- Lies between cylinder and head of a small compressor; air enters and leaves the cylinder through it.
- Datum: the bore's centre, x to the inlet side, seen from above.
- Bore 51 mm. The cylinder's top and the head's flange are 96 × 84 mm, with four M8 bolts at x ±36, y ±24.
- Inlet reed, underneath: its pad is 17 mm wide, centred near (14, -6). Two 3 mm pins at (9, 32) and (19, 32) locate it and stand 1.65 mm above the plate's underside.
- Outlet reed, on top: a 15 mm round pad centred at (-14.5, -11). Two M4 × 6 screws at (-9.5, 19) and (-19.5, 19) hold it under a stop; 4.15 mm of screw is left for the plate.
- 8 bar from below; hot, oily air.
- The reeds must seal on the bare faces.
- 20,000 a year.

Both reeds seal directly on this piece, so flatness matters more than strength. It is blanked from S235, drilled and tapped, then ground on both faces.

At 4.8 mm thick it takes the full length of the M4 screws in plain tapped holes, with 0.65 mm to spare, so they never reach into the cylinder. As a disc supported at the bore's edge it sees 1.24 × 0.8 × (25.5 / 4.8)² = 28 MPa, before the ports raise it locally.

The ports are 12 mm for the inlet and 10 mm for the outlet. Each reed's pad then overlaps its port by 2.5 mm at the sides. Both ports lie wholly inside the bore, with 18 mm of plate between them.

Blind holes, 3.3 mm across and 2.5 mm deep, clear the reed's pins without piercing the sealing face above. The outline follows the cylinder's top, with 9 mm holes for the head bolts.

The part in CadQuery (millimetres):

```python
"""Valve plate."""

import cadquery as cq

HEAD_BOLTS = [(x, y) for x in (-36, 36) for y in (-24, 24)]
PLATE_T = 4.8
PLATE_SIDE = [(34, 42, 5), (47, 30, 5), (48, 0, 50), (47, -30, 5), (34, -42, 5)]
INLET, OUTLET = ((14, -6), 12), ((-14.5, -11), 10)
REED_PINS, REED_SCREWS = [(9, 32), (19, 32)], [(-9.5, 19), (-19.5, 19)]
PIN_ROOM = (3.3, 2.5)


def outline(*corners):
    """A polygon from corners (x, y, fillet radius)."""
    points = [c[:2] for c in corners]
    sketch = cq.Sketch().polygon([*points, points[0]])
    for x, y, radius in corners:
        corner = cq.selectors.NearestToPointSelector((x, y, 0))
        sketch = sketch.vertices(corner).fillet(radius).reset()
    return sketch


def both_sides(side):
    """The corners of a right side, followed by their mirror images."""
    return [*side, *[(-x, *rest) for x, *rest in reversed(side) if x]]


def valve_plate_blank():
    blank = cq.Workplane("XY").placeSketch(outline(*both_sides(PLATE_SIDE))).extrude(PLATE_T)
    bolts = cq.Workplane("XY").pushPoints(HEAD_BOLTS).circle(9 / 2).extrude(PLATE_T)
    blank = blank.cut(bolts)
    for at, d in (INLET, OUTLET):
        blank = blank.cut(cq.Workplane("XY").center(*at).circle(d / 2).extrude(PLATE_T))
    return blank


pins = cq.Workplane("XY").pushPoints(REED_PINS).circle(PIN_ROOM[0] / 2).extrude(PIN_ROOM[1])
screws = cq.Workplane("XY").pushPoints(REED_SCREWS).circle(4 / 2).extrude(PLATE_T)

result = valve_plate_blank().cut(pins).cut(screws)
```
